- Floor plate under the middle bearing of a shear's long eccentric shaft. It ties that bearing to the workshop floor.
- Zero is the point on the floor below the shaft's axis: x along the shaft, y across it.
- Above it, a bearing support is set to height on four upright M12 studs, 66 mm apart in x and 126 mm in y. The support's own foot is 100 mm in x and 160 mm in y, and its underside lies at about 35 mm. An M12 nut, 10.8 mm high, goes under it on each stud.
- Floor: level concrete. M12 anchors with 44 mm washers are used; they are drilled and tightened from above.
- Load: in a full cut the shaft bows upward between its end bearings and lifts the support by up to 3.6 kN. The connecting rods, 51 mm from the end bearings, give 41 kN x 3 x 51 / 2310 = 2.7 kN of that. The drive chain pulls up with 8.3 kN, 83 mm from one end bearing, and adds 8.3 kN x 3 x 83 / 2310 = 0.9 kN.
- Grinding dust; the plate is swept and wiped by hand.
- Quantity: 60 a year.

The load is upward, so the plate has to be held down, not just stood on. It is 100 x 360 mm and reaches 100 mm past the support's foot at both ends. There, 280 mm apart, sit two 13.5 mm holes for the anchors. Their washers lie 38 mm clear of the foot, so drill and socket come straight down.

Each anchor holds 1.8 kN, 77 mm from the nearer studs. Across the two stud holes that bends the plate with 1,800 x 77 / (76 x 15² / 6) = 49 N/mm², which S235 carries easily.

The four studs screw into M12 threads. The 15 mm thickness gives them more than one diameter of thread, and leaves 20 mm under the support for the levelling nuts.

The plate is laser cut, then drilled and tapped. Its corners have a 4 mm radius and its upper edge is broken by 0.5 mm, since hands clean round it.

The model, in build123d:

```python
"""Middle base."""

from math import radians, sin, tan
from build123d import *

Z = Vector(0, 0, 1)
LEFT, RIGHT = SIDES = (-1, 1)
CUT = Mode.SUBTRACT
CLEAR = {4: 4.5, 5: 5.5, 6: 6.6, 8: 9, 10: 11, 12: 13.5, 16: 17.5}  # ISO 273 clearance holes
EDGE_BREAK, THIN_EDGE_SHARE = 0.5, 0.2  # the chamfer on cut edges that a hand meets; on thin sheet, its share of the thickness
FOOT_T = 15
ANCHOR_D = 12
MID_BASE = (100, 360)
MID_STUDS, MID_ANCHOR_PITCH = (66, 126), 280


def about(size, middle=0):
    return middle - size / 2, middle + size / 2


def facing(point, way, x_dir=None):
    """A place whose z points along way."""
    return Plane(point, x_dir=x_dir, z_dir=way).location


def rounds(points, way, d, length, mode=Mode.ADD):
    """Cylinders that start at the points and run along way."""
    with Locations(*[facing(point, way) for point in points]):
        Cylinder(d / 2, length, align=(Align.CENTER, Align.CENTER, Align.MIN), mode=mode)


def drill(points, way, d, depth):
    rounds(points, way, d, depth, CUT)


def corners(pitch, z=0, middle=(0, 0)):
    return [(middle[0] + i * pitch[0] / 2, middle[1] + k * pitch[1] / 2, z) for i in SIDES for k in SIDES]


def outline(points):
    """A face from corners (u, v) or (u, v, radius)."""
    spots, ends, edges = [Vector(*p[:2]) for p in points], [], []
    for k, (point, spot) in enumerate(zip(points, spots)):
        radius = point[2] if len(point) > 2 else 0
        back, on = (spots[k - 1] - spot).normalized(), (spots[(k + 1) % len(spots)] - spot).normalized()
        half = radians(back.get_angle(on)) / 2
        ends.append((spot + back * radius / tan(half), spot + on * radius / tan(half)))
        if radius:
            edges.append(Edge.make_three_point_arc(ends[k][0], spot + (back + on).normalized() * (radius / sin(half) - radius), ends[k][1]))
    edges += [Edge.make_line(ends[k - 1][1], ends[k][0]) for k in range(len(ends))]
    return Face(Wire(edges))


def oblong(x, y, radius):
    return outline([(x[0], y[0], radius), (x[1], y[0], radius), (x[1], y[1], radius), (x[0], y[1], radius)])


def along_z(section, span, mode=Mode.ADD):
    """Extrudes a section drawn in (x, y)."""
    extrude(Plane.XY.offset(min(span)) * section, abs(span[1] - span[0]), dir=Z, mode=mode)


def cut_edges(sheet, t):
    """The square edges round both faces of a sheet of that thickness, without those of its holes."""
    normals = {}
    for face in sheet.faces():
        for edge in face.outer_wire().edges():
            normals.setdefault(edge, []).append(face.normal_at(edge @ 0.5))
    return [edge for edge, sides in normals.items() if len(sides) == 2 and round(sides[0].dot(sides[1]), 3) == 0 and round(edge.length, 3) != t]


def floor_plate(size, studs, anchors=()):
    with BuildPart() as plate:
        along_z(oblong(about(size[0]), about(size[1]), 4), (0, FOOT_T))
        drill(corners(studs), Z, 12, FOOT_T)
        if anchors:
            drill([(0, y, 0) for y in anchors], Z, CLEAR[ANCHOR_D], FOOT_T)
    return plate.part


def middle_base_blank():
    return floor_plate(MID_BASE, MID_STUDS, about(MID_ANCHOR_PITCH))


blank = middle_base_blank()
t = FOOT_T
met = lambda edge: edge.center().Z > FOOT_T / 2

with BuildPart() as piece:
    add(blank)
    chamfer([edge for edge in cut_edges(piece.part, t) if met(edge)], min(EDGE_BREAK, THIN_EDGE_SHARE * t))

result = piece.part
```
